A wheel motor sits at the foot of a hollow leg, and its cable comes down inside. Rain that enters the leg's top must not reach the motor's connectors.

- Leg: square tube, 44 mm inside, inner corners of 4.5 mm radius.
- Cable: round, 9 mm, in the middle of the leg. Its plugs are fitted after this part is on it.
- Heights above the wheel axle: a vent for the motor's room at 90 mm; a drain hole in the leg's wall with its lower edge at 132 mm. Water must run out there and not stand.
- The part is pushed down about 850 mm from the leg's open top, and sealant may be used.
- No load but a little water and the cable's weight; outdoors, with vibration.
- 24 a year are needed.

The joint must close against both tube and cable, so the part is soft and slightly oversize: 44.5 mm square with 4.5 mm corners, and a hole of 8.5 mm for the 9 mm cable. Wet sealant fills what the light squeeze leaves open and eases the long push.

It is 12 mm thick, enough to stay square in the tube. With its underside 120 mm above the axle, its top lies level with the drain's lower edge, so no water stands on it, and the vent below stays free.

EPDM bears weather and water. The flat shape is cut by water jet from sheet, so 24 a year need no mould; a laser would char the edges of rubber this thick. The hole has no slit that could leak, since the plugs go on later.

The part in OpenSCAD (millimetres):

```openscad
// Leg plug. Goes on the cable before its plugs, and is pushed down the leg in wet sealant.
// Its underside lies on z = 0, which is 120 mm above the wheel axle.

$fn = 96;

bracket_r = 7.5;
leg_corner = bracket_r;  // the legs nest in their brackets' bends
front_leg = 50;
front_leg_wall = 3;
leg_plug_t = 12;
leg_plug_tight = 0.5;
wheel_cable = 9;

size = front_leg - 2 * front_leg_wall + leg_plug_tight;

module rounded_square(size, r) {
    offset(r = r)
        square(size - 2 * r, center = true);
}

linear_extrude(height = leg_plug_t)
    difference() {
        rounded_square(size, leg_corner - front_leg_wall);
        circle(d = wheel_cable - leg_plug_tight);
    }
```
